Design the rear cover of a robot's right elbow, 60 a year. Sizes run from the elbow axis and the upper arm's centre plane. The cover closes against the back of an upright plate 63 mm ahead of the axis. The plate's lower part spans 55 mm outboard to 135 inboard, 65 to 175 mm below the axis; its upper part, 66 to 135 inboard, reaches the axis, and a separate lip continues it to 57 above, from 10 mm ahead of the axis forward. A drive 70 mm across runs 79 mm back from the plate, 120 below the axis, with a driver board inboard of it. A link 66 to 84 inboard, of 39.5 mm radius about the axis, joins the plate and reaches 70 below the axis. The upper arm's end, of 57 mm radius, swings through 135° past the cover; its inboard face lies at 65. Four 2.9 mm tapping screws come through the plate from the front: two 127 inboard, 50 and 156 below the axis, and two 30 inboard, 73 and 167 below.

The space is L-shaped: a tall part beside the upper arm and a nose under it. I mould both as one 3 mm ABS shell, 120 mm deep, because a joint between them would fall where the arm swings. The tall part starts 66 mm inboard, 1 mm from the arm's face. The nose's top lies 65 mm below the axis, 8 mm clear of the arm's round end.

The walls draw in by 0.6° toward the rear, so the mould opens along the forearm. Two openings are cut, one for the link with 0.5 mm of room and one for the lip with 0.4. Their edges lean 3° where the mould's halves shut on each other, and the nose's edge beside the link is bevelled for the same reason. One deep well from the rear leads a screw to the plate near the nose's outboard lower corner. The four tapping screws bite into lugs, 10 mm square and 14 long, which are bonded inside the walls against the plate after moulding.

CAD program (build123d, mm):

```python
"""Elbow cover right."""

import math
from dataclasses import dataclass
from build123d import *

ELBOW_DROP = 120  # the forearm's axis lies this far under the elbow's
WALL = 3  # of the covers
DRAFT = 0.6  # degrees, on those that are moulded
LEAN = math.tan(math.radians(DRAFT))
SHUT_OFF = 3  # degrees, on the edges of their notches, where the mould's halves meet
SPLAY = math.tan(math.radians(SHUT_OFF))
INSIDE_R = WALL / 2  # where two of their walls meet
PITCH = {2.5: 0.45, 3: 0.5, 4: 0.7, 5: 0.8, 6: 1, 8: 1.25, 10: 1.5}
CLEARANCE = {2.5: 2.9, 2.9: 3.4, 3: 3.4, 4: 4.5, 5: 5.5, 6: 6.6, 8: 9, 10: 11}
COUNTERBORE = {2.5: 5.2, 2.9: 6.5, 3: 6.5, 4: 7.8, 5: 9.2, 6: 11, 8: 14, 10: 17.5}
TAPPING_PILOT = 2.3
DOWEL_FIT, DOWEL_ROOM, REAMING = 0.02, 0.3, 0.2
CLINCH = {3: (4.2, 6.3, 1.5), 4: (5.4, 7.9, 2)}  # self-clinching nuts: shank, body, height
X, Y, Z = Vector(1, 0, 0), Vector(0, 1, 0), Vector(0, 0, 1)
UP = (Align.CENTER, Align.CENTER, Align.MIN)
DOWN = (Align.CENTER, Align.CENTER, Align.MAX)
CUT = Mode.SUBTRACT


def level(z):
    """Sketches in x, y; extrudes upward."""
    return Plane.XY.offset(z)


def front(x):
    """Sketches in y, z; extrudes forward."""
    return Plane.YZ.offset(x)


def side(y):
    """Sketches in x, z; extrudes toward -y."""
    return Plane.XZ.offset(-y)


def frame(origin, z_dir, x_dir=None):
    return Location(Plane(origin, x_dir=x_dir or (Y if abs(Vector(z_dir).X) > 0.9 else X), z_dir=z_dir))


def facing(way, points):
    return [frame(p, way) for p in points]


def polar(d, count, start=0):
    return [(d / 2 * math.cos(a := math.radians(start + 360 * k / count)), d / 2 * math.sin(a)) for k in range(count)]


def outline(plane, corners):
    """A face through corners (u, v) or (u, v, radius)."""
    points, runs = [Vector(c[0], c[1]) for c in corners], []
    for k, (p, corner) in enumerate(zip(points, corners)):
        radius = corner[2] if len(corner) > 2 else 0
        back, ahead = (points[k - 1] - p).normalized(), (points[(k + 1) % len(points)] - p).normalized()
        half = math.radians(back.get_angle(ahead)) / 2
        reach = radius / math.tan(half)
        runs.append([p + back * reach, p + (back + ahead).normalized() * (radius / math.sin(half) - radius), p + ahead * reach] if radius > 0 else [p])
    edges = []
    for run, following in zip(runs, runs[1:] + runs[:1]):
        if len(run) > 1:
            edges.append(Edge.make_three_point_arc(*run))
        if (following[0] - run[-1]).length > 1e-6:
            edges.append(Edge.make_line(run[-1], following[0]))
    face = Face(Wire(edges))
    return plane * (face if face.normal_at().Z > 0 else -face)


def bore(d, depth, places):
    with Locations(*places):
        Cylinder(d / 2, depth, align=DOWN, mode=CUT)


def boss(d, height, places, mode=Mode.ADD):
    with Locations(*places):
        Cylinder(d / 2, height, align=UP, mode=mode)


def lead_in(d, at, size=0.5):
    """Chamfers the mouth of a bore."""
    with Locations(at):
        Cone(d / 2, d / 2 + size, size, align=DOWN, mode=CUT)


def rim(part, way):
    """The outer edges of the face that lies furthest along way."""
    return part.faces().filter_by(GeomType.PLANE).sort_by(Axis((0, 0, 0), way))[-1].outer_wire().edges()


def drafted(face, way, height):
    """Narrows as it rises along way."""
    with BuildPart() as body:
        extrude(face, height, dir=way)
        draft([wall for wall in body.faces() if abs(wall.normal_at().dot(way)) < 0.01], Plane(face.center(), z_dir=way), DRAFT)
    add(body.part)


@dataclass
class Screws:
    """A set of screws: each seat lies under a head and looks the way that the screw comes out; the thread begins at grip."""

    m: float
    length: float
    grip: float
    seats: list
    kind: str = "Cap"

    @property
    def name(self):
        return f"Tapping screw {self.m}x{self.length}" if self.kind == "Tapping" else f"{self.kind} screw M{self.m}x{self.length}"

    def at(self, depth):
        return [seat * Pos(0, 0, -depth) for seat in self.seats]

    def moved(self, by):
        return Screws(self.m, self.length, self.grip, [by * seat for seat in self.seats], self.kind)

    def mirrored(self):
        return Screws(self.m, self.length, self.grip, [reflect(seat) for seat in self.seats], self.kind)

    def clear(self, sink=0):
        bore(CLEARANCE[self.m], self.grip, self.seats)
        if sink:
            boss(COUNTERBORE[self.m] + (self.kind == "Button"), sink, self.seats, CUT)

    def tap(self, through=0):
        if self.kind == "Tapping":
            bore(TAPPING_PILOT, math.ceil(self.length - self.grip) + 2, self.at(self.grip))
            return
        depth = through or math.ceil(self.length - self.grip + max(1.5 * PITCH[self.m], 1))
        bore(self.m, depth, self.at(self.grip))
        if not through:
            bore(round(self.m - PITCH[self.m] + 0.01, 1), depth + 2.5 * PITCH[self.m], self.at(self.grip))

    def clinch(self, sheet):
        bore(CLINCH[self.m][0], sheet, self.at(self.grip))

    def threads(self):
        """For a bought part that takes these screws."""
        ends = zip(self.at(self.grip), self.at(math.ceil(self.length - self.grip + 0.7) + self.grip))
        return [{"male": False, "d": self.m, "pitch": PITCH[self.m], "from": list(a.position), "to": list(b.position)} for a, b in ends]


@dataclass
class Dowels:
    """They take the torque across a screwed face: each seat lies in that face and looks out of the piece that they are pressed into."""

    d: float
    length: float
    seats: list
    depth: float = 0  # to which they are pressed, if not half way

    def __post_init__(self):
        self.depth = self.depth or self.length / 2

    @property
    def name(self):
        return f"Dowel {self.d}x{self.length}"

    def moved(self, by):
        return Dowels(self.d, self.length, [by * seat for seat in self.seats], self.depth)

    def ream(self, d, depth, seats):
        bore(d, depth, seats)
        bore(self.d - REAMING, depth + 2, seats)

    def tight(self, through=0):
        if through:
            bore(self.d - DOWEL_FIT, through, self.seats)
        else:
            self.ream(self.d - DOWEL_FIT, self.depth, self.seats)

    def loose(self, through=0):
        if through:
            boss(self.d + DOWEL_FIT, through, self.seats, CUT)
        else:
            self.ream(self.d + DOWEL_FIT, self.length / 2 + 0.5, [seat * Rot(180, 0, 0) for seat in self.seats])

    def clear(self, through):
        boss(self.d + DOWEL_ROOM, through, self.seats, CUT)


def reflect(place):
    """The same place on the other side of y = 0."""
    plane = Plane(place)
    origin, x_dir, z_dir = (Vector(v.X, -v.Y, v.Z) for v in (plane.origin, plane.x_dir, plane.z_dir))
    return Location(Plane(origin, x_dir=x_dir, z_dir=z_dir))


SEAL_LIP = 5  # of the seat plate, in front of the crossed roller bearing
SPIGOT = 2
CLAMP_RING = 4
BEARING_RING = 3
NIP = 0.03
GROOVE_W = 0.7
GROOVE_DEEP = 0.4
GROOVE_LAND = 0.8
TUBE_FLANGE = 2.5
READER = 1.6
BEARING_FIT = 0.01  # k5 on shafts, N7 in housings


@dataclass
class Drive:
    size: int
    ratio: int
    rated: float  # N m: motor x ratio x 0.7
    peak: float
    speed: float
    gear_mean: float  # the largest mean torque that the gear bears
    stand: float  # output face above the seat plate
    od: float  # circular spline: diameter, width, pilot, bolt circle, screw and its length and sinking
    width: float
    pilot: float
    pcd: float
    m: float
    ring_length: float
    ring_sink: float
    teeth_d: float  # flexspline: pitch circle, length, boss, bolt circle
    cup: float
    boss_d: float
    boss_t: float
    boss_bore: float
    boss_pcd: float
    cup_length: float
    out: tuple  # output screws: thread, bolt circle, number
    dowel_pcd: float
    out_pilot: float
    roller: tuple  # bore, outside, width
    ball: tuple
    ball_name: int
    washer: tuple  # preloads the rotor's bearings: outside, bore, sheet, fitted and free height, force
    motor: tuple  # outside, stack, length over the windings, air gap, bore
    motor_torque: float
    amps: float
    tube: float
    brake: float  # N m
    grams: tuple  # circular spline, flexspline, wave generator, stack, windings, rotor
    seat_pcd: float = 0  # a second ring of screws, outside a bearing that is too wide for the first

    def __post_init__(self):
        self.name = f"{self.size} wide" if self.seat_pcd else str(self.size)
        motor_d, stack, length = self.motor[:3]
        self.plate_top = -self.stand
        self.roller_top = self.plate_top - SEAL_LIP
        self.roller_low = self.roller_top - self.roller[2]
        self.plate_low = self.roller_low - SPIGOT
        self.plate = self.plate_top - self.plate_low
        self.cup_top = self.roller_low - CLAMP_RING
        self.spline_low = self.cup_top - self.cup
        self.spline_top = self.spline_low + self.width
        self.winding_top = self.spline_low - 7
        self.winding_low = self.winding_top - length
        self.stack_top = self.winding_top - (length - stack) / 2
        self.stack_low = self.stack_top - stack
        self.housing_low = self.winding_low - 2.5
        self.cap_low = self.housing_low - 2.5
        self.reader_top = self.cap_low - 12
        self.end = self.reader_top - READER
        self.ball_lows = (self.spline_low - 3.5 - self.ball[2], self.cap_low + 1 + self.washer[3])
        self.groove_d, self.groove_low = self.ball[1] + 2 * GROOVE_DEEP, self.ball_lows[0] - GROOVE_W
        self.nose_d, self.nose_low = self.ball[1] + 5, self.groove_low - GROOVE_LAND
        self.flange_d, self.seal_d, self.body_d = self.roller[1] - 18, self.roller[1] - 10, motor_d + 14
        self.lead = frame((self.body_d / 2, 0, self.winding_low + 1.5), X)
        seat = self.plate_top - self.ring_sink
        self.ring_screws = Screws(self.m, self.ring_length, seat - self.spline_low, [Pos(x, y, seat) for x, y in polar(self.pcd, 12)])
        self.seat_sink, self.seat_screws = self.ring_sink, self.ring_screws
        if self.seat_pcd:
            self.seat_sink = self.m + 0.2
            self.seat_screws = Screws(self.m, self.ring_length, self.plate + BEARING_RING - self.seat_sink, [Pos(x, y, self.plate_top - self.seat_sink) for x, y in polar(self.seat_pcd, 12)])
        # Eight screws and two hardened dowels tie the flexspline to the hub: 410 N m in size 25 and 180 in size 20, against peaks of 200 and 120.
        self.cup_grip, turn = CLAMP_RING + self.boss_t + TUBE_FLANGE, 22.5 * (self.out[2] == 8)
        self.cup_screws = Screws(self.m, self.cup_length, self.cup_grip, facing(-Z, [(x, y, self.roller_low - self.cup_grip) for x, y in polar(self.boss_pcd, 8, turn)]))
        self.cup_dowels = Dowels(self.m, {5: 20, 4: 20, 3: 16}[self.m], facing(-Z, [(x, y, self.roller_low) for x, y in polar(self.boss_pcd, 2, 22.5 - turn)]))
        self.dowels = Dowels(self.m, {5: 16, 4: 12, 3: 10}[self.m], [Pos(x, y) for x, y in polar(self.dowel_pcd, 2, 90)])
        self.cap_screws = self.rear_screws(0, 22)

    def rear_screws(self, extra, length):
        return Screws(3, length, self.housing_low - self.end + extra, facing(-Z, [(x, y, self.end - extra) for x, y in polar(self.body_d - 7, 3, 60)]))

    def output_screws(self, grip, length, count=0):
        """On a circle of 8 or 16; the last is left out where a cable passes."""
        m, pcd, most = self.out
        return Screws(m, length, grip, [Pos(x, y, grip) for x, y in polar(pcd, 8 * math.ceil(most / 8), 22.5)[: count or most]])

    def cut_seat(self, at):
        """In a link's plate: the bearing's seat, the seal's bore and the ring of screws."""
        bore(self.seal_d, self.plate, [at * Pos(0, 0, self.plate_top)])
        bore(self.roller[1] - BEARING_FIT, self.roller_top - NIP - self.plate_low, [at * Pos(0, 0, self.roller_top - NIP)])
        lead_in(self.seal_d, at * Pos(0, 0, self.plate_top))
        lead_in(self.roller[1] - BEARING_FIT, at * Pos(0, 0, self.plate_low) * Rot(180, 0, 0))
        self.seat_screws.moved(at).clear(self.seat_sink)

    def cut_pilot(self, at, thick):
        """In the next link's plate: the bore for the hub's pilot, which the cable passes, and the holes for its dowels."""
        self.dowels.moved(at).loose()
        boss(self.out_pilot, thick, [at], CUT)
        lead_in(self.out_pilot, at * Rot(180, 0, 0))


D25 = Drive(size=25, ratio=120, rated=105, peak=200, speed=120, gear_mean=140, stand=1, od=85, width=10, pilot=67, pcd=75, m=4, ring_length=55, ring_sink=4.2,
            teeth_d=63.5, cup=32, boss_d=40, boss_t=5, boss_bore=20, boss_pcd=30, cup_length=18, out=(4, 30, 8), dowel_pcd=30, out_pilot=20,
            roller=(40, 65, 10), ball=(20, 32, 7), ball_name=6804, washer=(31.6, 26.4, 0.4, 1.6, 3, 50),
            motor=(70, 18, 28, 51, 40), motor_torque=1.25, amps=8.2, tube=15, brake=2, grams=(210, 84, 105, 161, 110, 112))
D20 = Drive(size=20, ratio=160, rated=47, peak=120, speed=142, gear_mean=64, stand=1, od=70, width=7.5, pilot=54, pcd=62, m=3, ring_length=50, ring_sink=3.2,
            teeth_d=50.8, cup=29, boss_d=32, boss_t=4, boss_bore=16, boss_pcd=24, cup_length=16, out=(3, 24, 8), dowel_pcd=24, out_pilot=15,
            roller=(30, 55, 10), ball=(17, 26, 5), ball_name=6803, washer=(25.6, 21.4, 0.3, 1.4, 3.2, 40),
            motor=(50, 14, 22, 35, 26), motor_torque=0.42, amps=4.4, tube=12, brake=0.5, grams=(130, 56, 65, 69, 43, 49))
WELL_D = 8.5
WELL_WALL = 2
WELL_FLOOR = 3.5


def cover_screws(way, points):
    """At the bottom of a cover's deep wells; points lie on the plate."""
    return Screws(3, 10, WELL_FLOOR, [at * Pos(0, 0, WELL_FLOOR) for at in facing(way, points)])


def well_cones(d, length, places):
    with Locations(*places):
        Cone(d / 2, d / 2 + length * LEAN, length, align=UP, mode=CUT)


def well_walls(screws, length):
    well_cones(WELL_D + 2 * WELL_WALL, length, screws.at(screws.grip))


def wells(screws, length):
    screws.clear()
    well_cones(WELL_D, length, screws.seats)


def splayed(r, run):
    """How far a notch's leaning edge lies from the middle of its round end, that far toward the rim."""
    return r * math.hypot(1, SPLAY) + run * SPLAY


TAB_T = 18
ARM_R = 57
ARM_HALF = 65
ELBOW_Y = -ARM_HALF - D25.stand
ELBOW_R, ELBOW_IN, ELBOW_LIP_X = 55, -135, 10
FOREARM_X = 81
ELBOW_FACE, ELBOW_BACK = FOREARM_X + D20.plate_top, FOREARM_X + D20.plate_low
ELBOW_TOP, ELBOW_LOW = -ELBOW_DROP + ELBOW_R, -ELBOW_DROP - ELBOW_R
LIP_R = ARM_R - D20.plate
NOSE_EDGE, BEVEL_X, BEVEL_DEEP = ELBOW_Y + 0.5, -28, 1.8  # the cover's edge beside the riser is bevelled, so that the parting leans there too
ELBOW_WELL_SCREWS = cover_screws(-X, [(ELBOW_BACK, 33, -153)])


def riser_outline(gap):
    r = LIP_R - 0.5
    return [(ELBOW_BACK, -70 - gap), (ELBOW_BACK, r + gap, r), (-r - gap, r + gap, r + gap), (-r - gap, -70 - gap, 30 + gap)]


def lip_underside(gap):
    r, middle, tip = LIP_R - gap, ELBOW_BACK - LIP_R, ELBOW_LIP_X - gap
    return [(tip, splayed(r, middle - tip)), (middle + r, splayed(r, -r), r), (middle + r, -gap)]


def elbow_skin(wall):
    rear, low, r, inner, outer = -ARM_R + wall, ELBOW_LOW + wall, ELBOW_R - wall, ELBOW_IN + wall, ELBOW_Y - wall
    lean = (ELBOW_BACK - rear) * LEAN
    with BuildPart() as nose:
        drafted(outline(front(ELBOW_BACK), [(outer - 5, low), (r, low, r), (r, ELBOW_TOP - wall, r), (outer - 5, ELBOW_TOP - wall)]), -X, ELBOW_BACK - rear)
        fillet(rim(nose, -X).sort_by(Axis.Y)[1:], 30 - wall)
    with BuildPart() as skin:
        extrude(outline(side(outer), [(ELBOW_BACK, low), (ELBOW_BACK, ARM_R - wall), (rear, ARM_R - wall - lean, ARM_R - wall), (rear, low + lean, 30 - wall)]), outer - inner)
        extrude(outline(level(low), [(ELBOW_BACK, inner), (ELBOW_BACK, outer), (rear, outer - lean), (rear, inner + lean)]), ARM_R - low, mode=Mode.INTERSECT)
        fillet(rim(skin, -Y).sort_by(Axis.X)[:-1], 12 - wall)
        if wall:
            fillet(rim(skin, Y).sort_by(Axis.X)[:-1], INSIDE_R)
        add(nose.part)
        if wall:
            well_walls(ELBOW_WELL_SCREWS, 120)
    return skin.part


def lip_notch(top, gap=0.4):
    return [(ELBOW_FACE, -gap), (ELBOW_FACE, top), (ELBOW_LIP_X - gap, top), *lip_underside(gap)]


def riser_notch():
    rear, low, r = riser_outline(0.5)[-1]
    return [(ELBOW_FACE, low), (ELBOW_FACE, splayed(LIP_R, ELBOW_FACE)), (rear, splayed(LIP_R, rear), LIP_R), (rear, low, r)]


def nose_bevel():
    run = ELBOW_BACK - BEVEL_X
    wide = run * SPLAY
    corners = [(NOSE_EDGE - wide / 4, ELBOW_TOP - 1.25 * BEVEL_DEEP), (NOSE_EDGE + 2 * wide, ELBOW_TOP + BEVEL_DEEP), (NOSE_EDGE - wide / 4, ELBOW_TOP + BEVEL_DEEP)]
    way = Vector(-run, 0, BEVEL_DEEP - run * LEAN)
    extrude(outline(front(ELBOW_BACK), corners), way.length, dir=way.normalized(), mode=CUT)


def make_elbow_cover_left():
    with BuildPart() as cover:
        add(elbow_skin(0))
        add(elbow_skin(WALL), mode=CUT)
        wells(ELBOW_WELL_SCREWS, 120)
        extrude(outline(side(ELBOW_Y + 1), lip_notch(70)), 80, mode=CUT)
        extrude(outline(side(NOSE_EDGE), riser_notch()), TAB_T + 1, mode=CUT)
        nose_bevel()
    return cover.part


part = make_elbow_cover_left()

with BuildPart() as mirrored:
    add(mirror(part, Plane.XZ, mode=Mode.PRIVATE))

result = mirrored.part
```
